- A scale hand shovel, carried upright on the side of a 1/14 loader's hood as trim.
- A full-size one is about 1.1 m long, with a pointed blade and a D-shaped grip.
- Datum: the blade's tip, at the bottom.
- Two clips, each 3 mm long, hold its shaft at 23 and 46 mm above the tip. Their slots are 3.1 mm wide and 3.1 mm deep against the hood.
- Free width between a handle and a door seam: 21 mm.
- It must not look or feel like plastic, and it should survive being pulled off and dropped.
- Damp soil falls on it.
- 200 a year.

Thin blade, round shaft and open grip lie in one plane but have three different sections. Investment casting makes them in one piece, with no joints to break when it is dropped. I cast it in 42CrMo4 and nickel-plate it, because bare alloy steel would rust in damp soil.

It is 79 mm long, which is 1.1 m at full size. The shaft is 2.9 mm round, and both clips bear on plain shaft. At 3 mm their 3.1 mm slots would leave too little room for a casting: at about ±0.1 mm, and with 0.01 mm of nickel all round, the shaft could come out at 3.12 mm and not go in. At 2.9 mm it is 3.02 mm at most. The thinnest, 2.82 mm, has 0.28 mm of play, which a drop of glue in each clip fills. The blade is 14 mm wide and 19 mm long, inside the 21 mm of free width. It is 1.6 mm thick, which is heavy for the scale but fills in the mould and doesn't bend.

The grip widens to 11 mm and is 2 mm thick, with an open window that makes it read as a D. Blade, shaft and grip share one middle plane, so the die for the wax can part there.

The model, in FreeCAD:

```python
"""Shovel. Stands along y; z = 0 is its middle plane."""

import FreeCAD as App
import Part
from FreeCAD import Vector
import math


def outline(*corners):
    """A face through (u, v) corners; (u, v, r) is a rounded corner."""
    turns = []
    for a, b, c in zip(corners[-1:] + corners[:-1], corners, corners[1:] + corners[:1]):
        p = Vector(b[0], b[1], 0)
        if len(b) == 2:
            turns.append((p, None, p))
            continue
        back = (Vector(a[0], a[1], 0) - p).normalize()
        on = (Vector(c[0], c[1], 0) - p).normalize()
        half = math.acos(back.dot(on)) / 2
        leg = b[2] / math.tan(half)
        middle = p + (back + on).normalize() * (b[2] / math.sin(half) - b[2])
        turns.append((p + back * leg, middle, p + on * leg))
    return joined(turns)


def joined(turns):
    edges = []
    for (first, middle, last), following in zip(turns, turns[1:] + turns[:1]):
        if middle is not None:
            edges.append(Part.Arc(first, middle, last).toShape())
        if (following[0] - last).Length > 1e-6:
            edges.append(Part.LineSegment(last, following[0]).toShape())
    return Part.Face(Part.Wire(edges))


def mirrored(*half):
    """Corners on the +u side, and their mirror images."""
    return (*half, *[(-c[0], *c[1:]) for c in half[::-1]])


def pad(face, a, b):
    """Extrudes a face in x, y from z = a to z = b."""
    return face.translated(Vector(0, 0, a)).extrude(Vector(0, 0, b - a))


# up to 3.02 as cast and plated, for the clips' 3.1 slots
shaft = Part.makeCylinder(2.9 / 2, 67 - 15, Vector(0, 15, 0), Vector(0, 1, 0))
blade = pad(outline(*mirrored((2, 0, 1), (7, 4, 3), (7, 17, 1), (1.5, 19))), -0.8, 0.8)
grip = pad(outline(*mirrored((1.5, 65), (5, 72, 3), (5.5, 79, 1))), -1, 1)
opening = pad(outline(*mirrored((0.8, 68.5), (3.3, 73), (3.5, 77))), -1, 1)

shovel = shaft.multiFuse([blade, grip]).cut(opening).removeSplitter()

result = shovel
Part.show(result)
```
